Six encoders on a robot keep their turn counts from one battery. This box houses it on the base, behind the turning turret. Sizes are in mm, from the swing axis and the base's top face.

Requirements:
- Hold a battery 28 across and 54 long under a clip with two M5 screws 46 apart, and a 60 x 44 circuit board on four M3 screws at 50 x 34.
- Stand on a 1.2 gasket, on four M6 threads 256 and 350 behind and 66 to each side. The lead goes down through a 20 hole, 262 behind on the centreline.
- Close with a 2 mm sheet lid on a gasket, for battery changes from above.
- Clear the turret: a dog sweeps radius 226 from 47 up, and a ledge radius 239 from 83 up.
- Stay between low ledges 103 to each side, and within 385 behind.
- IP54, knocks from boots; 1,200 a year.

The box needs a curved front, screw bosses and raised seats, and has to stand a kick. A sand casting in A356 gives all of that in one piece, without a die.

Its front is an arc of radius 236, which leaves 10 mm to the sweeping dog. The rim is 71 above the base. Gasket, lid and low screw heads bring that to 77, under the ledge at 83. The walls are 6 mm thick with 1.5° of draft.

Board posts and battery pad end at one level, 17 above the base, so one milling pass finishes them. That leaves 54 mm up to the rim for a 28 mm battery, its clip and the leads. The M6 heads sit on 13 mm seats milled into the floor, inside the sealed room. Four bosses, grown into the walls, take the lid's M5 screws. Top and foot are faced for their gaskets.

The part in CadQuery (millimetres):

```python
"""Battery box, where it stands on the robot: x points behind from the swing axis, and z starts at the base's underside, 145 below its top face."""

import math
import cadquery as cq

CENTRE = (0, 0)


def polar(radius, angle, about=CENTRE):
    return (about[0] + radius * math.cos(math.radians(angle)), about[1] + radius * math.sin(math.radians(angle)))


def circle_of(count, across, first=0, about=CENTRE):
    return [polar(across / 2, first + 360 * k / count, about) for k in range(count)]


def grid(along, across):
    return [(a, b) for a in along for b in across]


STOCK = 3  # on the cast rim and foot; posts, battery pad and M6 seats have 2
DRAFT = 1.5
PITCH = {3: 0.5, 4: 0.7, 5: 0.8, 6: 1, 8: 1.25, 10: 1.5, 12: 1.75, 16: 2, 20: 2.5}
TAP_DRILL = {3: 2.5, 4: 3.3, 5: 4.2, 6: 5, 8: 6.8, 10: 8.5, 12: 10.2, 16: 14}
CLEAR = {3: 3.4, 4: 4.5, 5: 5.5, 6: 6.6, 8: 9, 10: 11, 12: 13.5, 16: 17.5, 20: 22}
BASE_HIGH = 145
BOX_TOP, BOX_FLOOR = 216, 153
BOX_REAR, BOX_SIDE, BOX_SWEEP = 373, 100, 236
BOX_SCREWS = grid((256, 350), (-66, 66))
LID_SCREWS = grid((271, 363), (-89, 89))
BOX_LEAD_AT, BOX_LEAD_HOLE = (262, 0), 20
GASKET_SQUEEZED = 1.2
BOX_FOOT = BASE_HIGH + GASKET_SQUEEZED
BOARD_AT = (304, 42)
BOARD_LEVEL = 162
BOARD_HOLES = grid((-25, 25), (-17, 17))
BATTERY_AT = (308, -42)
SADDLE_BORE = 28


def shifted(spots, by):
    return [(a + by[0], b + by[1]) for a, b in spots]


def discs(start, end, across, spots, draft=0):
    """Round pieces from one level to another."""
    return cq.Workplane("XY", origin=(0, 0, start)).pushPoints(spots).circle(across / 2).extrude(end - start, taper=draft)


def oblong(start, end, a0, a1, b0, b1, radius, draft=0):
    """A block with rounded corners, from one level to another."""
    section = cq.Sketch().rect(a1 - a0, b1 - b0).vertices().fillet(radius)
    return (
        cq.Workplane("XY", origin=((a0 + a1) / 2, (b0 + b1) / 2, start))
        .placeSketch(section)
        .extrude(end - start, taper=draft)
    )


def boss(start, end, at, across, toward):
    """Round about a screw, and drawn out into the walls that lie that way."""
    (a0, a1), (b0, b1) = (sorted((c, c + way)) for c, way in zip(at, toward))
    r = across / 2
    return oblong(start, end, a0 - r, a1 + r, b0 - r, b1 + r, r - 0.5, DRAFT)


def drill_point(across):
    """Carbide drills have a point of 140 degrees; the large ones are of HSS, with 118."""
    return across / 2 * math.tan(math.radians(20 if across <= 20 else 31))


def tapped(top, depth, thread, spots):
    """The room that tapped holes take out, down from a level."""
    pilot, deep = TAP_DRILL[thread], depth + 3 * PITCH[thread]
    tool = (
        cq.Workplane("XZ")
        .polyline([
            (0, top),
            (thread / 2, top),
            (thread / 2, top - depth),
            (pilot / 2, top - depth),
            (pilot / 2, top - deep),
            (0, top - deep - drill_point(pilot)),
        ])
        .close()
        .revolve(360, (0, 0, 0), (0, 1, 0))
        .val()
    )
    return cq.Workplane("XY").pushPoints(spots).eachpoint(lambda place: tool.moved(place))


def saddle_holes(bore, at=CENTRE, turn=0):
    return circle_of(2, bore + 18, turn, at)


def box_block(start, end, inset=0):
    """Its front follows the sweep of the turret."""
    block = oblong(start, end, 200, BOX_REAR - inset, inset - BOX_SIDE, BOX_SIDE - inset, 6, DRAFT)
    sweep = discs(start, end, 2 * (BOX_SWEEP + inset), [CENTRE], -DRAFT)
    return block.cut(sweep.rotate((0, 0, 0), (0, 0, 1), 180))


body = box_block(BOX_TOP + STOCK, BOX_FOOT - STOCK)

room = box_block(BOX_TOP + STOCK + 1, BOX_FLOOR + 2, 6)
for x, y in LID_SCREWS:
    toward = (12 * (x > BATTERY_AT[0]), math.copysign(12, y))
    room = room.cut(boss(BOX_FLOOR, BOX_TOP + STOCK + 2, (x, y), 18, toward))
room = room.cut(discs(BOX_FLOOR, BOARD_LEVEL + 2, 8, shifted(BOARD_HOLES, BOARD_AT), DRAFT))
room = room.cut(
    oblong(
        BOX_FLOOR, BOARD_LEVEL + 2,
        BATTERY_AT[0] - 8, BATTERY_AT[0] + 8, BATTERY_AT[1] - 31, BATTERY_AT[1] + 31,
        4, DRAFT,
    )
)

facing = cq.Workplane("XY").box(170, 204, STOCK + 1, centered=(True, True, False))

result = (
    body.cut(room)
    .cut(facing.translate((294, 0, BOX_FOOT - STOCK - 1)))
    .cut(facing.translate((294, 0, BOX_TOP)))
    .cut(oblong(BOARD_LEVEL, BOARD_LEVEL + 3, BOARD_AT[0] - 34, BOARD_AT[0] + 34, -79, 75, 6))
    .cut(discs(BOX_FLOOR, BOX_FLOOR + 3, 13, BOX_SCREWS))
    .cut(discs(BOX_FOOT, BOX_FLOOR + 3, CLEAR[6], BOX_SCREWS))
    .cut(discs(BOX_FOOT, BOX_FLOOR + 3, BOX_LEAD_HOLE, [BOX_LEAD_AT]))
    .cut(tapped(BOX_TOP, 11, 5, LID_SCREWS))
    .cut(tapped(BOARD_LEVEL, 8, 3, shifted(BOARD_HOLES, BOARD_AT)))
    .cut(tapped(BOARD_LEVEL, 11, 5, saddle_holes(SADDLE_BORE, BATTERY_AT, 90)))
)
```
